This gear runs between a sun and a fixed ring in a robot joint's planetary stage, three to a drive, so 4,500 a year.

The sun has 12 teeth with a profile shift of +0.4, and the ring has 60 with -0.4. Both are module 0.5, 20°, with each tooth thinned 0.008 mm, and the centre distance is 9 mm. Measured from the gear's front thrust face, the ring's teeth span 0.2 to 6.5 mm.

It turns on a 3 x 5 x 7 mm needle set on a 3 mm m6 pin, with bores sorted for 0.005 mm of play, at up to 745 rpm. Hardened washers, 8 mm across, stand 7.2 mm apart at its ends. Posts that travel with the pin leave it a 13.6 mm circle.

At peak each mesh carries 191 N, the bearing 383 N, and the sun's teeth press at about 1,300 MPa on a 6 mm face. The load reverses. Output backlash is limited to 15 arcmin. Grease for life.

The tooth count follows from its neighbours: (60 - 12) / 2 = 24. A shift of -0.4 balances the sun's +0.4 and keeps the 9 mm centre; 24 teeth can just bear it without undercut.

A pressure of 1,300 MPa calls for a hard skin, and reversing load for a tough core. So I take 16MnCr5, hobbed and case-hardened. Afterwards the bore and both thrust faces are ground, because the needles run directly on the bore. At 5.01 mm it needs no separate race, and 2.7 mm of steel remains under the tooth roots.

The teeth are 6 mm wide, in the middle of a 7 mm long, 8 mm hub. Only the hub's faces touch the washers; the teeth stay 0.5 mm back from them. Both tooth ends have a 0.3 mm chamfer, since ring and sun slide in along the axis. Each tooth is thinned 0.008 mm for backlash. Tips are at 12.6 mm, 0.5 mm clear of the posts.

The part in CadQuery (millimetres):

```python
"""Planet gear."""

import math
import cadquery as cq

LEAD_IN = 0.3
MODULE, PRESSURE_ANGLE, SHIFT = 0.5, 20, 0.4
PLANET_TEETH = 24
THINNING = 0.008  # off each tooth: 6 arcmin at the output, and the needles' play adds 2
TOOTH_CHAMFER = 0.3
NEEDLE_W = 7
PLANET_BORE = 5.01
WASHER_D, TOOTH_W = 8, 6


def polar(r, angle):
    return r * math.cos(math.radians(angle)), r * math.sin(math.radians(angle))


def tip_d(teeth, shift):
    return MODULE * (teeth + 2 + 2 * shift)


def toothed(plane, teeth, shift, root, tip, thinning):
    """An involute outline between two diameters, with a tooth on +x."""
    alpha = math.radians(PRESSURE_ANGLE)
    base_r = MODULE * teeth / 2 * math.cos(alpha)
    at_base = (math.pi / 2 + 2 * shift * math.tan(alpha) - thinning / MODULE) / teeth + math.tan(alpha) - alpha
    first, last = (math.sqrt(max(d / 2 / base_r, 1) ** 2 - 1) for d in (root, tip))
    rolls = [first + (last - first) * k / 5 for k in range(6)]
    flank = [(base_r * math.hypot(1, t), math.degrees(at_base - t + math.atan(t))) for t in rolls]
    pitch = 360 / teeth
    foot = flank[0][1] + (math.degrees(0.4 * MODULE / root) if root / 2 < base_r else 0)
    wheel = plane.moveTo(*polar(root / 2, -foot))
    for k in range(teeth):
        middle = k * pitch
        rising = [polar(r, middle - half) for r, half in flank]
        falling = [polar(r, middle + half) for r, half in reversed(flank)]
        if root / 2 < base_r:
            wheel = wheel.lineTo(*rising[0])
        wheel = wheel.spline(rising[1:], includeCurrent=True)
        wheel = wheel.threePointArc(polar(tip / 2, middle), falling[0])
        wheel = wheel.spline(falling[1:], includeCurrent=True)
        if root / 2 < base_r:
            wheel = wheel.lineTo(*polar(root / 2, middle + foot))
        wheel = wheel.threePointArc(polar(root / 2, middle + pitch / 2), polar(root / 2, middle + pitch - foot))
    return wheel.close()


def spur(plane, teeth, shift):
    return toothed(plane, teeth, shift, tip_d(teeth, shift) - 4.5 * MODULE, tip_d(teeth, shift), THINNING)


def tooth_end(tip, z, size, way):
    """The ring that a chamfer takes off a gear's end at z; the teeth lie toward way (1 or -1)."""
    return (
        cq.Workplane("XZ")
        .polyline([(tip / 2 - size - 1, z - way), (tip / 2 + 1, z - way), (tip / 2 + 1, z + way * (size + 1))])
        .close()
        .revolve(360, (0, 0), (0, 1))
    )


z_teeth = (NEEDLE_W - TOOTH_W) / 2
planet = spur(cq.Workplane("XY", origin=(0, 0, z_teeth)), PLANET_TEETH, -SHIFT).extrude(TOOTH_W)
for z, way in ((z_teeth, 1), (z_teeth + TOOTH_W, -1)):
    planet = planet.cut(tooth_end(tip_d(PLANET_TEETH, -SHIFT), z, TOOTH_CHAMFER, way))

result = (
    planet.union(cq.Workplane("XY").circle(WASHER_D / 2).extrude(NEEDLE_W))
    .faces(">Z")
    .workplane(origin=(0, 0, 0))
    .hole(PLANET_BORE)
    .edges("%CIRCLE")
    .edges(cq.selectors.RadiusNthSelector(0))
    .chamfer(LEAD_IN)
)
```
